- Keeps jets of water and dust (IP65) out from under the power socket of a servo motor.
- Datum: centre of the flat seat on the aluminium frame; z up to the socket.
- Socket's groove: 1.15 deep, from a 15.8 × 14.2 outline to a 19 × 17.4 outline with R4.3 corners. Two M2 screws outside it close the joint face to face.
- Inside the ring, a steel key lies flush in the frame: 3 × 8, long side along y, centred at (5, 2.7). An insulated earth lead of Ø1.1 is looped above it and must not rub on it.
- An earth tag of Ø4.8 at (−5.7, 1.9) must sit on bare metal. At y below −0.6 the socket is solid down to the seat.
- The socket's hollow above the lead ends at z 2.3. The tail of the earth pin, Ø1 at (2.1, 1.9), hangs in it down to z 1.
- About 100 °C, traces of gearbox oil.
- 20,000 a year.

Heat near 100 °C with oil about points to fluororubber. The piece is pressed in a shut mould.

The ring is 1 mm wide and 1.5 mm high in a groove 1.15 mm deep, so the closed joint squeezes it by 0.35 mm, or 23 %. Its upper edges are chamfered 0.3 mm: the narrow crown starts to seal at low force, which two M2 screws can give. The section of 1.4 mm² fills about three quarters of the groove, so the rubber has somewhere to go.

A web 0.8 mm thick is moulded into one corner of the ring. It covers the key under the hollow, all but a 0.3 mm strip at the hollow's edge, and gives the earth lead a soft bed, which saves a separate insulating piece. With the lead on it the stack is about 2 mm, under the socket's 2.3 mm hollow. The earth pin's tail ends 0.2 mm above the web, so the web can't be thicker there. The web stops at x −0.9, clear of the tag, and at y −0.3, clear of the solid half of the socket, which would otherwise be held off its seat.

The part in FreeCAD (millimetres):

```python
"""Power gasket."""

import FreeCAD as App
import Part
from FreeCAD import Vector

POWER_SEAL = (16.4, 14.8, 3)
GASKET_W = 1
GASKET_T = 1.5
GASKET_BEAD = 0.3
GASKET_WEB = 0.8
PAD_INSET = 0.3
EARTH_ROOM_Y = -0.6
EARTH_AT = (-5.7, 1.9)
TAG_D = 4.8


def rounded_outline(sizes, grow=0):
    width, length, radius = sizes
    r = radius + grow
    x = width / 2 + grow - r
    y = length / 2 + grow - r
    centres = [(x, y), (-x, y), (-x, -y), (x, -y)]
    arcs = [
        Part.makeCircle(r, Vector(cx, cy, 0), Vector(0, 0, 1), 90 * i, 90 * (i + 1))
        for i, (cx, cy) in enumerate(centres)
    ]
    edges = []
    for i, arc in enumerate(arcs):
        start = arcs[i - 1].Vertexes[-1].Point
        edges += [Part.makeLine(start, arc.Vertexes[0].Point), arc]
    return Part.Face(Part.Wire(edges))


def socket_gasket(seal):
    outer = rounded_outline(seal, GASKET_W + 0.1).extrude(Vector(0, 0, GASKET_T))
    inner = rounded_outline(seal, 0.1).extrude(Vector(0, 0, GASKET_T))
    gasket = outer.cut(inner)
    top_edges = [e for e in gasket.Edges if e.CenterOfMass.z > GASKET_T - 0.001]
    return gasket.makeChamfer(GASKET_BEAD, top_edges)


# a web covers the stator's key and carries the earth lead
web = Part.makeBox(
    POWER_SEAL[0],
    POWER_SEAL[1],
    GASKET_WEB,
    Vector(EARTH_AT[0] + TAG_D, EARTH_ROOM_Y + PAD_INSET, 0),
)
web = web.common(
    rounded_outline(POWER_SEAL, GASKET_W / 2).extrude(Vector(0, 0, GASKET_WEB))
)

result = socket_gasket(POWER_SEAL).fuse(web).removeSplitter()
Part.show(result)
```
